A cabinet door of 11 kg lifts on and off two upright pins, and this is the pin. Each stands in a fixed hinge arm with an 18 mm high knuckle and a 6.2 mm hole, and must not come out upward when the door is lifted. The door's hinge half has a 6.2 mm socket with an 8 mm funnel at its mouth. It rests 2 mm above the knuckle's top, and the pin carries it. One pin may take the whole 310 N downward. When the open door is pushed against its stop, 2.6 kN acts sideways about 2.5 mm above the socket's mouth. The lower pin engages 18 mm and the upper 26 mm, so that a person hanging the door finds one first. We need 10,000 of each length a year, for dry indoor use.

The sideways 2.6 kN decides the steel. It acts 4.5 mm above the knuckle, so a 6 mm pin sees 2,600 × 4.5 / 21.2 = 550 MPa. Mild steel would bend. I use 23MnB4, cold headed, hardened and tempered, then zinc plated.

A collar 10 mm across and 2 mm thick rests on the knuckle and carries the door. It is less than twice the wire's diameter, so it can be headed cold.

Below, a groove 5 mm in diameter and 0.75 mm wide takes a standard DIN 6799 clip under the knuckle, with 0.3 mm of play. The clip keeps the pin down when the door is lifted. A 2.5 mm tail backs the groove.

The top 4 mm tapers to 3.2 mm, which finds the 8 mm funnel easily. One outline serves both lengths; only the reach above the collar changes.

CAD program (FreeCAD, mm):

```python
"""Hinge pin."""

import FreeCAD as App
import Part
from FreeCAD import Vector

KNUCKLE_H = 18
HINGE_PIN_D, COLLAR_D, COLLAR_T, NOSE_D, NOSE_L = 6, 10, 2, 3.2, 4
PIN_SHORT = 18
PIN_TAIL = 2.5
PIN_PLAY = 0.3
CLIP_GROOVE_D = 5
CLIP_GROOVE_W = 0.75
GROOVE_Z = -KNUCKLE_H - PIN_PLAY


def pin_outline(reach):
    """Radius and height, from the collar's underside: chamfered tail, collar and pointed nose."""
    r, end, tip = HINGE_PIN_D / 2, GROOVE_Z - CLIP_GROOVE_W - PIN_TAIL, COLLAR_T + reach
    return [(0, end), (r - 0.5, end), (r, end + 0.5), (r, 0), (COLLAR_D / 2, 0), (COLLAR_D / 2, COLLAR_T), (r, COLLAR_T),
            (r, tip - NOSE_L), (NOSE_D / 2, tip), (0, tip)]


reach = PIN_SHORT

groove_base = Vector(0, 0, GROOVE_Z - CLIP_GROOVE_W)
groove = Part.makeCylinder(HINGE_PIN_D, CLIP_GROOVE_W, groove_base).cut(
    Part.makeCylinder(CLIP_GROOVE_D / 2, CLIP_GROOVE_W, groove_base)
)

points = [Vector(x, 0, z) for x, z in pin_outline(reach)]
profile = Part.Face(Part.makePolygon(points + points[:1]))
pin = profile.revolve(Vector(0, 0, 0), Vector(0, 0, 1), 360).cut(groove)

result = pin
Part.show(result)
```
